A mower hangs under the engine frame of an orchard machine on four upright M10 bolts, two to each side. This member carries one pair. Measure from its rear end.

- It fits between two cross tubes, 30 mm square, whose facing sides are 403 mm apart.
- The bolts pass through it at 73 and 373 mm. A head bears on top and a nut is tightened below.
- The frame's outer rail runs alongside, its face 18 mm from the bolts' line.
- Weight, belt pull and jolts load each bolt with up to 200 N, up or down.
- The right-hand one also carries an alternator post, whose foot is 104 × 34 mm, centred at 140 mm.
- The bolts set the belts' tension, so it must not give.
- Engine vibration, grass and rain. Twenty a year.

The loads are small, but the belts stay tight only if this member is stiff and its bolts stay clamped. I use 30 × 30 × 2 square tube in S235, sawn to 403 mm and welded between the cross tubes. It is as tall as they are, and it clears the outer rail by 3 mm.

Even 200 N at midspan would only make 20 N m, or about 11 MPa in the plain tube.

Tightening an M10 nut would crush a hollow section with 2 mm walls. So the holes at 73 and 373 mm are 16 mm through both walls: each takes a welded bush that carries the clamping force. Drilling in a jig keeps the two on the mower's spacing. The flat top gives the alternator's foot its seat, and left and right are the same part.

The part in build123d (millimetres):

```python
"""Inner rail. z runs forward from its rear end, and y points up."""

from functools import cache
from build123d import *

X, Y, Z = Vector(1, 0, 0), Vector(0, 1, 0), Vector(0, 0, 1)
SIDES = (-1, 1)  # rear, front
BUSH_HOLE = {6: 12, 8: 14, 10: 16}
TUBE, WALL = 30, 2
TUBE_INNER_R = 1
REAR_POST_X = 175
SUB_PLAY = 2  # between the engine frame and the machine's upright posts, at each end
SUB_REAR = REAR_POST_X + TUBE / 2 + SUB_PLAY
BED_REAR = 625
DECK_X = 445
HANGER_X = 150


def at(origin, way=Z, across=None):
    """The place of a piece whose own z points along way and whose own x points across."""
    if across is None:
        across = Y if abs(way.X) > 0.9 else X
    return Plane(Vector(origin), across, way).location


def tube(length, w=TUBE, h=TUBE, wall=WALL, start=0, end=0, holes_x=(), holes_y=()):
    """Steel tube along z. start and end are mitres that rise with x; holes (z, diameter) pass both walls."""
    with BuildPart() as part:
        with BuildSketch(Plane.XY.offset(-w)):
            RectangleRounded(w, h, TUBE_INNER_R + wall)
            RectangleRounded(w - 2 * wall, h - 2 * wall, TUBE_INNER_R, mode=Mode.SUBTRACT)
        extrude(amount=length + 2 * w)
        split(bisect_by=Plane((0, 0, 0), z_dir=Z.rotate(Axis.Y, -start)), keep=Keep.TOP)
        split(bisect_by=Plane((0, 0, length), z_dir=Z.rotate(Axis.Y, -end)), keep=Keep.BOTTOM)
        for way, holes in ((X, holes_x), (Y, holes_y)):
            for z, d in holes:
                with Locations(at((0, 0, z), way)):
                    Cylinder(d / 2, w + h, mode=Mode.SUBTRACT)
    return part.part


@cache
def make_inner_rail():
    start = SUB_REAR + TUBE
    return tube(BED_REAR - start, holes_y=[(DECK_X + s * HANGER_X - start, BUSH_HOLE[10]) for s in SIDES])


result = make_inner_rail()
```
